At its free end the floor roller of a robot vacuum cleaner runs in a 6 × 13 × 5 ball bearing. This part holds that bearing in the roller housing and comes out with the roller when the owner cleans it. Count from the bearing's roller-side face. The housing has a recess of radius 9.7 mm from 1.25 to 7.6 mm, open at the bottom. In front of it is a lip from -0.3 to 1.25 mm with an opening of radius 8.5 mm. These lengths hold at the open bottom, 6.5 mm below the axis; the end faces lean by 0.6°, so that at the top the recess is 0.17 mm shorter at each end. A removable guard closes the recess from below with the same radius. The spiral brush pushes along its axis with up to 2.5 N, and a jam adds about 10 N across it. Hair and dust must stay out of the bearing's far side. Annual quantity: 100,000.

The loads are small, so ABS is enough, and the shape is a plain cup from a two-plate mould with a hot runner, which reaches the gate in the end face. The bearing is pressed into a seat 0.04 mm under its size, with a chamfer at the mouth. Behind it a 10.6 mm relief, 0.6 mm deep, keeps the turning ring off the end wall. That wall is closed, so hair cannot reach the bearing from behind.

Outside, a neck of radius 8.2 mm and 1.6 mm long passes the lip. The body behind it has a radius of 9.6 mm. The step between them catches behind the lip and takes the thrust one way; the end wall takes it the other way. Clearances along the axis of 0.35 and 0.4 mm at the open bottom, which shrink to 0.18 and 0.23 mm at the top, and 0.1 mm round it, let the cap drop in by hand.

The gate sits in a shallow dimple in the end face, so its mark cannot touch the housing.

The part in CadQuery (millimetres):

```python
"""Bearing cap."""

import math
import cadquery as cq

DRAFT = 0.6
LEAD_IN = 0.3  # at the mouths of bores and seats
CAP_R = 9.6
CAP_NECK = (8.2, 1.6)


def tan(angle):
    return math.tan(math.radians(angle))


def turned(*points):
    """The profile, given as (radius, z), turned about the z axis."""
    return cq.Workplane("XZ").polyline(points).close().revolve(360, (0, 0), (0, 1))


def lead_in(d, size=LEAD_IN):
    """Chamfer of a hole that runs up from its mouth at z = 0."""
    r, depth = d / 2 + size, size + 0.1
    return turned((0, 0), (r, 0), (r - depth, depth), (0, depth))


BEARING = 6, 13, 5  # 686
BEARING_CAP_L, GATE_DIMPLE = 7.2, 0.4

# Its shoulder lies behind a lip of the housing, and takes the spiral's thrust
neck_r, neck_l = CAP_NECK
body = turned(
    (0, 0),
    (neck_r - neck_l * tan(DRAFT), 0),
    (neck_r, neck_l),
    (CAP_R, neck_l),
    (CAP_R - (BEARING_CAP_L - neck_l) * tan(DRAFT), BEARING_CAP_L),
    (2.5, BEARING_CAP_L),  # keeps the mark of the gate clear of the housing
    (2.5 - GATE_DIMPLE * tan(30), BEARING_CAP_L - GATE_DIMPLE),
    (0, BEARING_CAP_L - GATE_DIMPLE),
)

# The seat is true to size half way down, and opens toward its mouth
seat_r = (BEARING[1] - 0.04) / 2
seat_lean = BEARING[2] / 2 * tan(0.5)
seat = turned(
    (0, 0),
    (seat_r + seat_lean, 0),
    (seat_r - seat_lean, BEARING[2]),
    (10.6 / 2, BEARING[2]),
    (10.6 / 2, BEARING[2] + 0.6),
    (0, BEARING[2] + 0.6),
)

result = body.cut(seat).cut(lead_in(BEARING[1]))
```
